Above the propeller of a small flying toy sits the upper finger pad, and the propeller draws its air past and through it. The datum is the tip of the 2 mm steel spindle that carries the pad, up positive.

- Spindle's last 6.1 mm is knurled: 1.8 mm core, 1.95 mm crests
- A thrust washer, 4 mm across, has its top at z -6.9; the pad must leave it 0.5 mm of float
- Blades sweep up to z -7.5
- A spinning guard ring begins at radius 24.3 mm
- Outer face no higher than z +4
- Finger area at least 30 mm across
- 50 N push, 90 N pull along the spindle, 30 N sideways on the edge
- Must survive drops without cracking
- 200,000 a year

Fingers want a full disc and the propeller wants none, so the face is a wheel 34.4 mm across. Eight spokes, one ring and a closed centre leave nearly half of it open. Each spoke is 1.3 mm wide and deepens from 1.6 mm at the rim to 5.4 mm at the stem, where the bending from an edge load is greatest. Window corners are rounded by 0.6 mm.

The 4 mm stem has a blind bore of 1.7 mm, which the 1.95 mm knurl crests bite into. The bore is 6.4 mm deep, so the spindle bottoms in it just as the stem's end reaches z -6.4. That sets the 0.5 mm float without a gauge. I estimate a hold of 140 N against the 90 N pull; aged parts need testing.

PP gives way round the knurl without cracking and survives drops. It is injection moulded, with drafted spokes and rim.

The part in CadQuery (millimetres):

```python
"""Spoked cap, the upper finger pad. Up is +z, and z = 0 is the floor under the toy; the spindle's tip lies at z = 43.5."""

import math
import cadquery as cq

DEEP_DRAFT = 1.2
LEAD_IN = 0.3
PRESS = 0.1  # a moulded seat holds 0.05 either way, so it is this much under what it grips
RIBS = 8  # spokes
RIB_AT = 22.5  # the first spoke, in degrees from +x
CAP_R, CAP_TOP, CAP_H, CAP_RIM, CAP_T = 17.2, 45, 5.5, 1.5, 1.6
CAP_RING, CAP_DISC_R, SPOKE_W, WINDOW_CORNER = (9.7, 11.2), 6, 1.3, 0.6
DIMPLE_D, DIMPLE_DEPTH = 2.2, 0.3  # in the middle of the face
SPOKE_ROOT = 5.4  # the spokes' depth at the stem
STEM_D = 4
SPINDLE_L = 42
SPINDLE_Z = 1.5
KNURL_D = 1.8  # before knurling; the crests rise to 1.95
FLANGE_T = 0.4
SHIM_T = 0.2
END_FLOAT = 0.5
HUB_TOP = 36
STEM_Z = HUB_TOP + FLANGE_T + SHIM_T + END_FLOAT
KNURL_L = SPINDLE_Z + SPINDLE_L - STEM_Z - LEAD_IN


def profile(*points):
    """A closed outline of (r, z) corners, to be revolved about z."""
    return cq.Workplane("XZ").polyline(points).close()


def round_at(at, d0, z0, d1, z1):
    """A drafted round boss or hole at a point in plan."""
    body = profile((0, z0), (d0 / 2, z0), (d1 / 2, z1), (0, z1)).revolve(360, (0, 0, 0), (0, 1, 0))
    return body.translate((at[0], at[1], 0))


def press_seat(d, depth, lead_in):
    """The room of a round seat with its lead-in, entered at z = 0."""
    return profile((0, 0), (d / 2 + lead_in, 0), (d / 2, lead_in), (d / 2, depth), (0, depth)).revolve(360, (0, 0, 0), (0, 1, 0))


def make_spoked_cap():
    """Its blind bore is pressed over the spindle's knurl until the spindle bottoms in it."""
    low, under, end = CAP_TOP - CAP_H, CAP_TOP - CAP_T, CAP_R - CAP_RIM + 0.5
    root_w = SPOKE_W - 2 * SPOKE_ROOT * math.tan(math.radians(DEEP_DRAFT))
    drafted = (
        cq.Workplane("YZ")
        .polyline([
            (-SPOKE_W / 2, CAP_TOP),
            (-root_w / 2, CAP_TOP - SPOKE_ROOT),
            (root_w / 2, CAP_TOP - SPOKE_ROOT),
            (SPOKE_W / 2, CAP_TOP),
        ])
        .close()
        .extrude(CAP_R)
    )
    spoke = (
        profile((STEM_D / 2 - 0.3, CAP_TOP - SPOKE_ROOT), (end, under), (end, CAP_TOP), (STEM_D / 2 - 0.3, CAP_TOP))
        .extrude(SPOKE_W, both=True)
        .intersect(drafted)
    )

    # Rim and stem
    rim = (
        profile((CAP_R, low), (CAP_R - 0.1, CAP_TOP), (CAP_R - CAP_RIM - 0.2, CAP_TOP), (CAP_R - CAP_RIM + 0.3, low))
        .revolve(360, (0, 0, 0), (0, 1, 0))
        .faces(">Z")
        .edges(cq.selectors.RadiusNthSelector(-1))
        .fillet(0.6)
    )
    stem = profile(
        (0, STEM_Z), (STEM_D / 2, STEM_Z), (STEM_D / 2 + 0.15, under - 0.5), (STEM_D / 2 + 0.65, under), (0, under)
    ).revolve(360, (0, 0, 0), (0, 1, 0))

    # Face with two rings of round-cornered windows
    outlines = (
        cq.Sketch()
        .circle(CAP_R - CAP_RIM - 0.25)
        .circle(CAP_RING[1], mode="s")
        .circle(CAP_RING[0])
        .circle(CAP_DISC_R, mode="s")
        .parray(CAP_R / 2, 0, 360, RIBS)
        .rect(CAP_R, SPOKE_W + 0.04, mode="s")
        .reset()
        .vertices()
        .fillet(WINDOW_CORNER)
    )
    windows = (
        cq.Workplane("XY", origin=(0, 0, under))
        .placeSketch(outlines)
        .extrude(CAP_T)
        .rotate((0, 0, 0), (0, 0, 1), RIB_AT)
    )
    face = cq.Workplane("XY", origin=(0, 0, under)).circle(end).extrude(CAP_T).cut(windows)

    cap = face.union(rim).union(stem)
    for i in range(RIBS):
        cap = cap.union(spoke.rotate((0, 0, 0), (0, 0, 1), RIB_AT + i * 360 / RIBS))
    cap = cap.cut(round_at((0, 0), DIMPLE_D - 2 * DIMPLE_DEPTH, CAP_TOP - DIMPLE_DEPTH, DIMPLE_D, CAP_TOP))
    return cap.cut(press_seat(KNURL_D - PRESS, KNURL_L + LEAD_IN, LEAD_IN).translate((0, 0, STEM_Z)))


result = make_spoked_cap()
```
